- A trim button in the middle of the hollow on each face of a robot's shoulder housing. It covers a hole there and should look like the joint's pivot.
- Seat: a flat floor in a round recess 27.8 mm across. The recess is up to 1.7 mm deep on the side away from the robot's body. Toward the body it runs out, and the floor stands up to 1.8 mm proud of the hollow. The floor is 3.5 mm thick and has a 10.2 mm hole in its centre; 10 mm behind it is free.
- The housing is painted sintered nylon. It doesn't move, and nothing has to be reached through the hole.
- No load but wiping and a brush with a sleeve.
- Four on each robot, 200 a year.

Nothing loads this piece and nobody has to remove it, so it is bonded in. It is round, which makes turned ABS rod the quickest way to 200 a year, and ABS takes paint well.

The head is 27 mm across, 0.4 mm clear of the recess all round, which leaves room for paint on both pieces. It is 3 mm thick and stands at least 1.3 mm out of the recess, so it reads as a separate button.

A 10 mm stem enters the 10.2 mm hole and centres the disc while the adhesive sets. Sintering and paint can close that 0.2 mm, so the hole is cleared with a 10.2 mm drill before bonding. The stem is 3.4 mm long, 0.1 mm less than the floor's thickness, so it never shows behind. The outer edges are broken by 0.4 mm.

CAD program (CadQuery, mm):

```python
"""Shoulder disc."""

import cadquery as cq

DISC_D = 27
EDGE = 0.4
SHOULDER_DISC = (-3.4, (10, 0), (DISC_D, 3))

start, (shoulder_d, seat), (disc_d, end) = SHOULDER_DISC

shoulder = (
    cq.Workplane("XY", origin=(0, 0, start))
    .circle(shoulder_d / 2)
    .extrude(seat - start)
    .faces("<Z")
    .edges()
    .chamfer(EDGE)
)

disc = (
    cq.Workplane("XY", origin=(0, 0, seat))
    .circle(disc_d / 2)
    .extrude(end - seat)
    .edges("%CIRCLE")
    .chamfer(EDGE)
    .union(shoulder)
)

result = disc
```
